This closes the outer side of a small toy gearbox and carries the wheel shaft's outer bearing. Datum: the shaft's axis on the case's open rim, with z outward and x positive away from the motor (mm).

- Case rim: x -31.9 to 10.4, 22.6 wide. It has 2.0 holes at (-29, ±8.4), pilots for 2 mm tapping screws at (-20, ±8.2) and M3 through-bolts at (7.7, ±8.75).
- Wheel shaft: 5.4 to 5.46 across; its gear, 17.4 across, has its face at z 2.1.
- A fixed 2 mm gear pin at (-11.5, 0) ends at z 5.0. The gear on it, 7.8 across at this end, ends at z 2.3.
- The wheel's hub, 8 across, starts at z 5.0. Around it, out to 22 from the axis, there is room to z 15; further out the wheel starts at z 6.
- Wheel load: 7 N at z 19. The shaft's inner bearing is at z -7.6.
- Greased once, used indoors, 10,000 a year.

Bearing position matters most, because it sets the gear centres. Two moulded dowels, 1.9 mm across and 2.5 mm long, locate the cover in the case's holes. The screws have clearance and only clamp. Their heads sit in 1.8 mm counterbores.

ABS moulds accurately and is stiff enough. The cover is 4 mm deep with a 1.3 mm roof, and the inside is hollowed around the screw and bolt holes so that walls stay thin. Left solid, the two corners behind the dowels are about 5 x 5 mm and 4 mm deep, and sink. Each therefore has a blind hole from the outer face, in line with its dowel, 2.5 mm across and 2.7 mm deep, which leaves 1.3 mm above the dowel and walls of about 2 mm at most around the hole.

The wheel is overhung, so the bearing here sees 7 x 26.6 / 10.7 = 17 N. A boss on the inside lengthens the bore to 1.75 mm. Less its 0.3 mm lead-in, and over a 5.56 mm diameter, that is about 2.1 MPa, light for a greased plastic bearing. The boss also stops the gear, with 0.15 mm of play.

The gear pin ends beyond the outer face. A 4.2 mm peg stands 2 mm proud there and holds it in a blind bore, so the pin cannot work out.

CAD program (CadQuery, mm):

```python
"""Gear cover. The case's rim, z 0 in the brief, is at z = SEAM = 10.4 here; x and y are the same."""

from math import radians, tan
import cadquery as cq

DRAFT = 0.6  # degrees, on moulded walls
ROOT_R = 0.35  # where a moulded wall meets its floor
M3_HOLE = 3.2
MODULE = 0.5
PINION_TEETH = 13
WHEEL_TEETH = 33
CENTRES = MODULE * (PINION_TEETH + WHEEL_TEETH) / 2
PIN_X = -CENTRES
THIRD_Z = (6.8, 9.2, 12.7)
OUTPUT_Z = (9.6, 12.5)
END_PLAY = 0.15
PIN_D, PIN_L, PIN_Z, PLAY = 2, 16, -0.6, 0.1  # the play is that of the wheel shaft in its greased bore
PIN_FIT, PIN_END_GAP = 0.05, 0.25  # of the gear pin in its blind bores
SHAFT_D = 5.4
SHAFT_OUT = 9
FLATS_L = 8
CASE_FRONT, CASE_BACK, CASE_W, CASE_T, CASE_R = -32, 10.5, 22.8, 14.4, 2
CASE_WALL, SEAM = 1.3, 10.4
BOLT_X, BOLT_PITCH, BOLT_BOSS_R = 7.7, 17.5, 2.5
CASE_SCREW_X, CASE_SCREW_PITCH, CASE_SCREW_SINK, CASE_SCREW_SINK_D = -20, 16.4, 1.8, 4.1
SCREW_BOSS_R = 2.1
SCREW_HOLE = 2.2
DOWEL_X = -29
DOWEL_PITCH = 16.8
DOWEL_D = 1.9
DOWEL_H = 2.5
DOWEL_CORE_D = 2.5  # of the blind hole behind each dowel, which keeps the corner from sinking
PEG_D, PEG_H = 4.2, 2


def lean(height):
    return height * tan(radians(DRAFT))


def pair(x, pitch):
    return [(x, pitch / 2), (x, -pitch / 2)]


def at(z):
    return cq.Workplane("XY", origin=(0, 0, z))


def rounded(length, width, r):
    return cq.Sketch().rect(length, width).vertices().fillet(r)


def case_block(inset, height):
    """The case's outline, drawn in by inset at the seam, and drafted from there up."""
    outline = rounded(CASE_BACK - CASE_FRONT - 2 * inset, CASE_W - 2 * inset, CASE_R - inset)
    return (
        at(SEAM)
        .pushPoints([((CASE_FRONT + CASE_BACK) / 2, 0)])
        .placeSketch(outline)
        .extrude(height, taper=DRAFT)
    )


def gear_room(screw_boss_r, height):
    """The hollow of the cover from the seam up, between the bosses of bolts, screws and dowels."""
    room = case_block(CASE_WALL + lean(SEAM), height)
    for x, pitch, r, out in ((BOLT_X, BOLT_PITCH, BOLT_BOSS_R, 1), (DOWEL_X, DOWEL_PITCH, SCREW_BOSS_R, -1)):
        room = room.cut(
            at(SEAM)
            .pushPoints(pair(x + out * r, pitch + 2 * r))
            .placeSketch(rounded(4 * r, 4 * r, r))
            .extrude(height, taper=-DRAFT)
        )
    return room.cut(
        at(SEAM)
        .pushPoints(pair(CASE_SCREW_X, CASE_SCREW_PITCH + 2 * screw_boss_r))
        .slot2D(4 * screw_boss_r, 2 * screw_boss_r, 90)
        .extrude(height, taper=-DRAFT)
    )


ceiling = CASE_T - CASE_WALL
hollow = gear_room(CASE_SCREW_SINK_D / 2 + 1, ceiling - SEAM).faces(">Z").edges().fillet(ROOT_R)

cover = case_block(lean(SEAM), CASE_T - SEAM).faces(">Z").edges().fillet(0.4).cut(hollow)

# the peg holds the gear pin's outer end
peg = (
    at(THIRD_Z[2] + END_PLAY)
    .center(PIN_X, 0)
    .circle(PEG_D / 2)
    .extrude(CASE_T + PEG_H - THIRD_Z[2] - END_PLAY)
    .edges(">Z")
    .chamfer(0.3)
)
dowels = (
    at(SEAM)
    .pushPoints(pair(DOWEL_X, DOWEL_PITCH))
    .circle(DOWEL_D / 2)
    .extrude(-DOWEL_H)
    .edges("<Z")
    .chamfer(0.3)
)
shaft_boss = at(OUTPUT_Z[1] + END_PLAY).circle(SHAFT_D / 2 + CASE_WALL).extrude(ceiling - OUTPUT_Z[1])
cover = cover.union(peg).union(dowels).union(shaft_boss)

for x, d, mouth, top in (
    (0, SHAFT_D + 2 * lean(CASE_T + SHAFT_OUT - FLATS_L - OUTPUT_Z[1]) + PLAY, OUTPUT_Z[1] + END_PLAY, CASE_T),
    (PIN_X, PIN_D + PIN_FIT, THIRD_Z[2] + END_PLAY, PIN_Z + PIN_L + PIN_END_GAP),
):
    cover = cover.cut(at(mouth).center(x, 0).circle(d / 2).extrude(top - mouth))
    cover = cover.cut(cq.Workplane(obj=cq.Solid.makeCone(d / 2 + 0.3, d / 2, 0.3, pnt=cq.Vector(x, 0, mouth))))

cover = (
    cover.copyWorkplane(at(CASE_T))
    .pushPoints(pair(BOLT_X, BOLT_PITCH))
    .hole(M3_HOLE)
    .copyWorkplane(at(CASE_T))
    .pushPoints(pair(CASE_SCREW_X, CASE_SCREW_PITCH))
    .cboreHole(SCREW_HOLE, CASE_SCREW_SINK_D, CASE_SCREW_SINK)
)

for x, y in pair(DOWEL_X, DOWEL_PITCH):  # cored to a wall's thickness above the dowel
    core = cq.Solid.makeCone(
        DOWEL_CORE_D / 2 - lean(ceiling - SEAM),
        DOWEL_CORE_D / 2,
        ceiling - SEAM,
        pnt=cq.Vector(x, y, CASE_T - (ceiling - SEAM)),
    )
    cover = cover.cut(cq.Workplane(obj=core))

result = cover
```
